We need the panel that closes the back of a robot's base and carries its connections. Datum is the centre of the base's opening, 252 wide × 130 high. M5 threads surround it at ±60/±74 and ±135/±55; a 1 mm rubber gasket lies between.

Outside go a power socket (body 34 × 110, four M4 at 32 × 126), a signal socket (19 mm body, four M3 at 20 × 20) and an M14×1.5 air union. Inside go a 90 × 124 circuit board on M3 stand-offs at 80 × 114 (4.2 mm press-in shanks), a 36 × 96 battery with two M4 at 84, a 94 × 10 earth bar with two M5 at 82, and one M5 earth screw. The panel must come out with all of it attached. Plugs are pushed in with up to 200 N, and the outside gets hosed. 1,500 a year.

Everything hangs on one flat panel, so a laser-cut blank of 4 mm DC01 steel does the job with no bending. Four millimetres gives the M5 threads five turns, which saves loose nuts behind the panel.

The outline is 288 × 164 mm with 10 mm corners, enough to cover gasket and screws. The eight screws stand at most 120 mm apart, to keep the rubber pressed.

The opening's width sets the layout. From one end I place the power socket, the earth bar, a column with signal socket, earth screw and air union, then the board and the battery. Board and battery keep 11 mm between them. The power socket's centre lies 21 mm inside the opening's edge, so the 200 N push goes almost straight into the rim.

The socket's window is 36 × 112 mm, 1 mm clear all round. Tumbling takes off the laser's burr, and powder coat protects the wet side.

The part in CadQuery (millimetres):

```python
"""Connector plate, seen from inside the base: x runs along it, y up, and z = 0 is its outer face. The origin lies 95 mm below the centre of the base's opening."""

import math
import cadquery as cq


def polar(radius, angle, centre=(0, 0)):
    return centre[0] + radius * math.cos(math.radians(angle)), centre[1] + radius * math.sin(math.radians(angle))


def bolt_circle(d, count, start=0, centre=(0, 0)):
    return [polar(d / 2, start + 360 * k / count, centre) for k in range(count)]


def grid(width, height, centre=(0, 0)):
    return [(centre[0] + u * width / 2, centre[1] + v * height / 2) for u, v in ((1, 1), (-1, 1), (-1, -1), (1, -1))]


def around(centre, spots):
    return [(centre[0] + u, centre[1] + v) for u, v in spots]


def oblong(width, height, radius, centre=(0, 0)):
    """A piece of the sheet with rounded corners."""
    return cq.Workplane("XY").center(*centre).rect(width, height).extrude(SHEET).edges("|Z").fillet(radius)


BOX_MIDDLE = (0, 95)
BACK_TAPS = grid(120, 148, BOX_MIDDLE) + grid(270, 110, BOX_MIDDLE)
SHEET = 4
STANDOFF_D = 4.2
POWER_AT, SIGNAL_AT, AIR_AT, MEASURING_AT, BATTERY_AT = (-105, 88), (-42, 134), (-42, 54), (26, 95), (100, 95)
SCREEN_EARTH, EARTH_BAR_AT, EARTH_BAR_SCREWS = (-42, 84), (-69, 95), 82
POWER_CUTOUT, POWER_SCREWS, SIGNAL_SCREWS, BATTERY_SCREWS = (36, 112), grid(32, 126), grid(20, 20), bolt_circle(84, 2, 90)
MEASURING_POSTS = grid(80, 114)

# Cut holes and tapped holes as (d, spots)
HOLES = [(5.5, BACK_TAPS), (20, [SIGNAL_AT]), (STANDOFF_D, around(MEASURING_AT, MEASURING_POSTS))]
TAPS = [
    (4, around(POWER_AT, POWER_SCREWS) + around(BATTERY_AT, BATTERY_SCREWS)),
    (3, around(SIGNAL_AT, SIGNAL_SCREWS)),
    (5, [SCREEN_EARTH, *bolt_circle(EARTH_BAR_SCREWS, 2, 90, EARTH_BAR_AT)]),
    (14, [AIR_AT]),
]

plate = oblong(288, 164, 10, BOX_MIDDLE).cut(oblong(*POWER_CUTOUT, 2, POWER_AT))
for d, spots in HOLES + TAPS:
    plate = plate.cut(cq.Workplane("XY").pushPoints(spots).circle(d / 2).extrude(SHEET))

result = plate
```
